On a robot arm the cables leave a post behind the shoulder and must reach the shoulder's axis above the turning link. This piece carries them across. Datum: shoulder axis, x forward, heights above the floor, in mm.

- Post top at 433: three M8 threads at (−172, 0) and (−217, ±29), 6 mm dowels at (−200, ±29). The 24 mm harness rises at x −200.
- The link turns below 454. Its hollow cable sleeve, Ø70, stands up on the axis to 472 and needs a shaft seal, 70 × 85 × 8.
- A lid closes the top at 492, with eight M4 screws at (69, ±52), (−24, ±83), (−124, ±62) and (−212, ±41).
- A zeroing block is screwed to the front at x 92, height 466, with two M4 at y ±9.5.
- Another link, folded to its controller's limit, sweeps past 237 from the axis at height 457 and 236 from it at 492. Its stops catch it only about 2 degrees further on, at about 221 from the axis.
- Somebody may lean on the front end with 300 N.
- IP54; 400 a year.

This is a trough held at one end, with a seal seat at the other. Milling it from a block about 325 × 200 × 59 would turn most of it to chips, and a die-casting tool is too dear for 400 a year. I sand-cast it in A356 and mill the joint faces and seats.

- The underside over the link is at 456, which leaves 2 mm. The trough's floor is at 468, and the seal's pad in it is faced at 470.
- The seal sits in an 85 mm bore, 8 deep, above a 72 mm way for the sleeve.
- The joints with the post and the lid are flat and bedded on flange sealant, for IP54.
- The side walls are about 12 mm thick or more, enough for the lid's threads.
- The tail ends about 230 behind the axis. Its corners lie 234 from the axis at the underside and 232 at the top, so the other link clears them by 3 to 4 mm at its controller's limit. Pushed on to its stops, it would strike the tail. The tail can't be cut back to 221, as the rear screws' counterbores alone reach 226 from the axis. So the link's stops must catch it 2 degrees sooner, and its controller's limit must come down by as much.
- Three M8 screws in deep counterbores hold it. With 300 N at the front, the two rear ones share about 300 × 254 / 55 = 1,400 N.

A boss in the trough takes a clip for the harness. Two outside bosses have M6 threads for accessories.

The part in build123d (millimetres):

```python
"""Cable bridge."""

from math import acos, atan2, cos, dist, pi, radians, sin, tan
from typing import NamedTuple
from build123d import *

PITCH = {3: 0.5, 4: 0.7, 5: 0.8, 6: 1, 8: 1.25, 10: 1.5, 12: 1, 16: 1}  # M12 and M16 are fine threads
CLEARANCE = {3: 3.4, 4: 4.5, 5: 5.5, 6: 6.6, 8: 9, 10: 11}
COUNTERBORE = {4: 8, 5: 10, 6: 11, 8: 15}
DRAFT = tan(radians(1.5))
CAST_R = 3
LEAD_IN, DRILL_POINT = 0.5, 0.3
FOOT_H = 28
COLUMN_R, COLUMN_TAPER = 112.5, 0.042
BOX_BACK, BOX_LEAN = 262, 0.08  # the folded outer arm passes 3 to 4 mm behind the bridge's corners
BOX_HALF, BOX_TAPER = 56, 0.026
SILL_Z = 251
POST_TOP_Z = 433
POST_PROW, POST_FLANK = 150, 43  # the post's prow stands so far behind the axis; its flanks open by this angle
POST_WAY_X, POST_WAY_D = -200, 36
BRIDGE_UNDER_Z, BRIDGE_FLOOR_Z, BRIDGE_TOP_Z = 456, 470, 492
BRIDGE_WALL = 12
BRIDGE_BOSS = (66, 26, 100)  # length, height, reach
BRIDGE_FLAT_X = 92
BRIDGE_CLIP_X = -140
CAP_SCREWS = [(69, 52), (-24, 83), (-124, 62), (-212, 41)]
SLEEVE_TUBE = (70, 18)
SLEEVE_SEAL = (70, 85, 8)
CLIP_W = 15
CLIP_BAND = 3
ZERO_SCREWS = 9.5
GAUGE_Z = 466


class Clip(NamedTuple):
    """A rubber-lined P-clip: its bore when shut, and how far its screw stands from the bore's middle."""
    bore: float
    hole: float

    @property
    def rise(self):
        return self.bore / 2 + CLIP_BAND


CABLE_CLIP = Clip(23, 21)
ON_TOP = (Align.CENTER, Align.CENTER, Align.MIN)
BELOW = (Align.CENTER, Align.CENTER, Align.MAX)
FLIP = Rot(180, 0, 0)


def both_sides(points):
    """The points on the right, then their mirror images back along the left."""
    return [(x, -y, *rest) for x, y, *rest in points] + list(points)[::-1]


def corners_of(x, y, about=(0, 0)):
    return [(about[0] + i * x, about[1] + j * y) for i, j in ((1, 1), (-1, 1), (-1, -1), (1, -1))]


def from_above(points, z, frame=Location()):
    return [frame * Pos(x, y, z) for x, y in points]


def from_below(points, z, frame=Location()):
    return [frame * Pos(x, y, z) * FLIP for x, y in points]


def facing(x, y, z, angle):
    """A place on an upright wall, its z pointing outward at this angle in plan and its y up."""
    return Pos(x, y, z) * Rot(0, 0, angle + 90) * Rot(90, 0, 0)


def lifted(places, height):
    return [place * Pos(0, 0, height) for place in places]


class Holes(NamedTuple):
    """Like holes. kind: drill, tap, ream, sink (flat floor), pocket (milled round) or bore (H7). Each place is a mouth, its z pointing out of the metal."""
    name: str
    kind: str
    d: float
    depth: float
    places: list
    through: bool = False
    pointed: bool = False
    fine: float = 0

    @property
    def pitch(self):
        return self.fine or PITCH[self.d]

    @property
    def tap_drill(self):
        return round(self.d - self.pitch, 1)


def cut_holes(*groups):
    for holes in groups:
        with Locations(*holes.places):
            Cylinder(holes.d / 2, holes.depth + holes.through, align=BELOW, mode=Mode.SUBTRACT)
            if holes.kind == "tap" and not holes.through:
                Cylinder(holes.tap_drill / 2, holes.depth + 2 * holes.pitch, align=BELOW, mode=Mode.SUBTRACT)
            if holes.pointed:
                with Locations((0, 0, -holes.depth)):
                    Cone(0, holes.d / 2, DRILL_POINT * holes.d, align=BELOW, mode=Mode.SUBTRACT)
            if holes.kind in ("bore", "ream"):
                Cone(holes.d / 2 - LEAD_IN, holes.d / 2 + LEAD_IN, 2 * LEAD_IN, align=BELOW, mode=Mode.SUBTRACT)


def level(z):
    return Plane.XY.offset(z)


def outline(corners, plane=Plane.XY):
    """A flat outline through corners (x, y) or (x, y, radius)."""
    area = sum(a[0] * b[1] - b[0] * a[1] for a, b in zip(corners, [*corners[1:], corners[0]]))
    with BuildSketch(plane) as sketch:
        Polygon(*[corner[:2] for corner in (corners if area > 0 else corners[::-1])], align=None)
        for x, y, *radius in corners:
            if radius and radius[0]:
                fillet(sketch.vertices().sort_by_distance((x, y, 0))[0], radius[0])
    return sketch.sketch


def oblong(length, width, radius, plane=Plane.XY, about=(0, 0)):
    return outline([(x, y, radius) for x, y in corners_of(length / 2, width / 2, about)], plane)


def wrapped(circles, plane=Plane.XY):
    """The outline of a band drawn round circles (x, y, r), which are given anticlockwise."""
    ways = [atan2(b[1] - a[1], b[0] - a[0]) - acos((a[2] - b[2]) / dist(a[:2], b[:2])) for a, b in zip(circles, [*circles[1:], circles[0]])]
    rim = lambda c, way: (c[0] + c[2] * cos(way), c[1] + c[2] * sin(way))
    with BuildSketch(plane) as sketch:
        with BuildLine():
            for k, circle in enumerate(circles):
                sweep = (ways[k] - ways[k - 1]) % (2 * pi)
                ThreePointArc(rim(circle, ways[k - 1]), rim(circle, ways[k] - sweep / 2), rim(circle, ways[k]))
                Line(rim(circle, ways[k]), rim(circles[(k + 1) % len(circles)], ways[k]))
        make_face()
    return sketch.sketch


def keyhole(r, tail, half, z, corner=8):
    """Round about the axis, with a tapering tail that ends square at x = tail."""
    way = 1 if tail > 0 else -1
    x, y = tail - way * corner, way * (half - 0.8 * corner)
    return wrapped([(0, 0, r), (x, -y, corner), (x, y, corner)], level(z))


def boss(x, y, d, foot_z, top_z, mode=Mode.ADD):
    """A drafted boss, or a cored hole, of diameter d at top_z; it hangs if top_z lies under foot_z."""
    height = abs(top_z - foot_z)
    with Locations(Pos(x, y, foot_z) * (Location() if top_z > foot_z else FLIP)):
        Cone(d / 2 + DRAFT * height, d / 2, height, align=ON_TOP, mode=mode)


def flat_edges(part, z):
    return [edge for edge in part.edges() if abs(edge.bounding_box().min.Z - z) < 0.01 and abs(edge.bounding_box().max.Z - z) < 0.01]


def hull_sizes(z):
    rise = z - FOOT_H
    return COLUMN_R - COLUMN_TAPER * rise, BOX_BACK - BOX_LEAN * rise, BOX_HALF - BOX_TAPER * rise


def hull(z, inset=0.0, like=None):
    """The robot's base in plan, a round column with a box behind it; post and bridge carry the same outline on."""
    r, back, half = hull_sizes(like or z)
    return keyhole(r - inset, inset - back, half - 1.2 * inset, z)


def window_plan(prow, flank, z, way=-1):
    """All that lies before a post's two flanks, between which the link swings."""
    reach = 140
    behind = prow + reach / tan(radians(flank))
    return outline([(way * prow, 0, 16), (way * behind, reach), (-way * reach, reach), (-way * reach, -reach), (way * behind, -reach)], level(z))


def window(prow, flank, z0, z1, way=-1, radius=12):
    """The room before a post, rounded along the post at z0 and drafted toward z1."""
    with BuildPart() as room:
        extrude(window_plan(prow, flank, z0, way), abs(z1 - z0), dir=(0, 0, 1 if z1 > z0 else -1), taper=-1.1)
        fillet([edge for edge in flat_edges(room, z0) if way * edge.center().X > prow - 1 and abs(edge.center().Y) < 130], radius)
    return room.part


POST_SCREWS = [(-172, 0), (-217, 29), (-217, -29)]
POST_DOWELS = [(POST_WAY_X, 29), (POST_WAY_X, -29)]


def seal_seat(places):
    """A seat for the seal that runs on a cable sleeve, and the sleeve's way through the floor under it."""
    return [Holes("seal seat", "bore", SLEEVE_SEAL[1], SLEEVE_SEAL[2], places),
            Holes("sleeve way", "pocket", SLEEVE_TUBE[0] + 2, 6, lifted(places, -SLEEVE_SEAL[2]), True)]


def block_screws(place):
    return from_above([(-ZERO_SCREWS, 0), (ZERO_SCREWS, 0)], 0, place)


SHOULDER_BLOCK = facing(BRIDGE_FLAT_X, 0, GAUGE_Z, 0)
BRIDGE_SEAL = seal_seat(from_above([(0, 0)], BRIDGE_FLOOR_Z))
BRIDGE_SCREW_SEATS = Holes("post screw seats", "sink", COUNTERBORE[8], 9 + BRIDGE_TOP_Z - BRIDGE_FLOOR_Z, from_above(POST_SCREWS, BRIDGE_TOP_Z))
BRIDGE_SCREW_HOLES = Holes("post screws", "drill", CLEARANCE[8], BRIDGE_FLOOR_Z - 9 - POST_TOP_Z, from_below(POST_SCREWS, POST_TOP_Z), True)
BRIDGE_DOWELS = Holes("dowels", "ream", 6, 9, from_below(POST_DOWELS, POST_TOP_Z))
BRIDGE_CAP_TAPS = Holes("cap screws", "tap", 4, 10, from_above(both_sides(CAP_SCREWS), BRIDGE_TOP_Z))
BRIDGE_CLIP = (BRIDGE_CLIP_X, CABLE_CLIP.hole)
BRIDGE_CLIP_TAP = Holes("clip screw", "tap", 5, 10, from_above([BRIDGE_CLIP], BRIDGE_TOP_Z))
BRIDGE_BLOCK_TAPS = Holes("zero block screws", "tap", 4, 10, block_screws(SHOULDER_BLOCK))
BRIDGE_BOSS_Z = BRIDGE_UNDER_Z + 1 + BRIDGE_BOSS[1] / 2
BRIDGE_SIDE_TAPS = Holes("accessory screws", "tap", 6, 9, [facing(x, side * BRIDGE_BOSS[2], BRIDGE_BOSS_Z, side * 90) for x in (-21, 21) for side in (-1, 1)])
BRIDGE_HOLES = [*BRIDGE_SEAL, BRIDGE_SCREW_SEATS, BRIDGE_SCREW_HOLES, BRIDGE_DOWELS, BRIDGE_CAP_TAPS, BRIDGE_CLIP_TAP, BRIDGE_BLOCK_TAPS, BRIDGE_SIDE_TAPS]
BLOCK_FLAT_H = 10  # the flat under a zero block ends so far over the block's screws


def bridge_casting(stock=0.0):
    """The casting before its holes are cut; stock is the metal left for milling on both joint faces, the seal's pad and the clip's boss."""
    flare = DRAFT * (BRIDGE_UNDER_Z - POST_TOP_Z)
    prow = POST_PROW + tan(radians(1.1)) * (POST_TOP_Z - SILL_Z - (BRIDGE_UNDER_Z - POST_TOP_Z)) / sin(radians(POST_FLANK))
    with BuildPart() as bridge:
        loft([hull(POST_TOP_Z - stock, DRAFT * stock, POST_TOP_Z), hull(BRIDGE_UNDER_Z, -flare, POST_TOP_Z)], ruled=True)
        add(window(prow, POST_FLANK, BRIDGE_UNDER_Z + 0.01, POST_TOP_Z - 10), mode=Mode.SUBTRACT)
        loft([hull(BRIDGE_UNDER_Z, -flare, POST_TOP_Z), hull(BRIDGE_TOP_Z + stock, 1.2 + stock * 1.6 / 36 - 0.2, POST_TOP_Z)], ruled=True)
        # Accessory bosses
        for side in (1, -1):
            extrude(oblong(*BRIDGE_BOSS[:2], 11, Plane(facing(0, side * BRIDGE_BOSS[2], BRIDGE_BOSS_Z, side * 90))), -18)
        # Trough for the harness, with a pad for the seal and a boss for a clip
        loft([hull(BRIDGE_FLOOR_Z - 2, BRIDGE_WALL + 3, POST_TOP_Z), hull(BRIDGE_TOP_Z + 6, BRIDGE_WALL + 1.5, POST_TOP_Z)], ruled=True, mode=Mode.SUBTRACT)
        fillet(flat_edges(bridge, BRIDGE_FLOOR_Z - 2), CAST_R)
        boss(0, 0, SLEEVE_SEAL[1] + 14, BRIDGE_FLOOR_Z - 3, BRIDGE_FLOOR_Z + stock)
        boss(*BRIDGE_CLIP, CLIP_W, BRIDGE_FLOOR_Z - 3, BRIDGE_TOP_Z + stock)
        boss(0, 0, SLEEVE_TUBE[0] - 5, BRIDGE_FLOOR_Z + 6, BRIDGE_UNDER_Z - 1, Mode.SUBTRACT)
        boss(POST_WAY_X, 0, POST_WAY_D, BRIDGE_TOP_Z + 6, BRIDGE_UNDER_Z, Mode.SUBTRACT)
        boss(POST_WAY_X, 0, POST_WAY_D, POST_TOP_Z - 6, BRIDGE_UNDER_Z, Mode.SUBTRACT)
    return bridge.part


with BuildPart() as bridge:
    add(bridge_casting())
    with Locations((BRIDGE_FLAT_X, 0, GAUGE_Z + BLOCK_FLAT_H)):
        Box(10, 80, 30, align=(Align.MIN, Align.CENTER, Align.MAX), mode=Mode.SUBTRACT)
    cut_holes(*BRIDGE_HOLES)

result = bridge.part
```
